- Props a fuel nozzle's lever open so that the driver can let go.
- Datum: its 3 mm pin through the lever; z along the lever's finger part, which lies below; x away from the fingers.
- The lever is about 16 mm wide at the pin. Its finger face is at x -29, and fingers need 20 mm in front of that.
- Propped, the tip stands in notches cut in two edges 13 mm apart over their outsides. With the grip upright, the first is 43 mm in front of the pin and 33 mm below it, the last 48 mm in front and 24 mm below.
- Folded, it must stop on a face of the lever at z -10.5, x -2.5 to -4.2.
- A 0.9 mm spring leg pushes it back, 16 mm below the pin.
- Push along it: up to 80 N. Rain, diesel. 20,000 a year.

All notches lie 54 mm from the pin, so that is the length. The part is a strut with a hinge, and 1.2 mm 304 sheet, stamped in a progressive die, gives both.

Two wings straddle the lever, 16.6 mm apart inside, with 3.2 mm eyes. Between them the sheet forms a U, bent to an inside radius of one thickness, which stiffens the upper half and shelters the spring's leg.

Below it runs a flat tongue, 14 mm wide, so that its tip bears on both edges of the rack. The line from pin to tip passes within 1.5 mm of the tongue's middle, so 80 N gives at most about 40 MPa.

The sheet lies at x -3.7, which leaves the fingers 25 mm. A 10 mm wide tab at the top ends at z -10.5 and butts on the lever when folded.

CAD program (CadQuery, mm):

```python
"""Hold-open clip."""

import cadquery as cq

CLIP_PIN_D = 3
RIVET_PLAY = 0.2
SHEET_T, CLIP_HALF, CLIP_BACK, CLIP_LENGTH = 1.2, 9.5, -3.7, 54
CLIP_WING, CLIP_TAB, CLIP_TAB_HALF, CLIP_TONGUE_HALF = (-35, -12), -10.5, 5, 7


def channel(half, depth, z0, z1):
    """Sheet bent to a U along z, with its back on x = 0 and an inside radius of one thickness."""
    outer, inner = (
        cq.Workplane("XY", origin=(t, 0, z0))
        .box(depth - t, 2 * (half - t), z1 - z0, centered=(False, True, False))
        .edges("|Z and <X")
        .fillet(2 * SHEET_T - t)
        for t in (0, SHEET_T)
    )
    return outer.cut(inner)


def clip_wing():
    """The edge of a wing and its eye, from one end of the bend to the other."""
    return [(0.8, CLIP_WING[0], 1), (8.5, -14.5, 2), (3.3, 3.6, 3.4), (-4.8, 3.6, 3.4), (-0.3, -7, 3), (-0.3, CLIP_WING[1], 0.6)]


root = CLIP_BACK + 2 * SHEET_T
wing = (
    cq.Workplane("XZ", origin=(0, -CLIP_HALF, 0))
    .polyline([(root, CLIP_WING[0]), *[corner[:2] for corner in clip_wing()], (root, CLIP_WING[1])])
    .close()
    .moveTo(0, 0)
    .circle((CLIP_PIN_D + RIVET_PLAY) / 2)
    .extrude(-SHEET_T)
)
for x, z, radius in clip_wing():
    corner = cq.selectors.NearestToPointSelector((x, SHEET_T / 2 - CLIP_HALF, z))
    wing = wing.edges("|Y").edges(corner).fillet(radius)

clip = (
    channel(CLIP_HALF, 2.3 * SHEET_T, *CLIP_WING)
    .translate((CLIP_BACK, 0, 0))
    .union(wing)
    .union(wing.mirror("XZ"))
)

# tongue, and the tab that butts on the lever
for half, start, end in ((CLIP_TONGUE_HALF, CLIP_WING[0], -CLIP_LENGTH), (CLIP_TAB_HALF, CLIP_WING[1], CLIP_TAB)):
    clip = clip.union(
        cq.Workplane("YZ", origin=(CLIP_BACK, 0, (start + end) / 2))
        .rect(2 * half, abs(end - start))
        .extrude(SHEET_T)
    )

result = clip
```
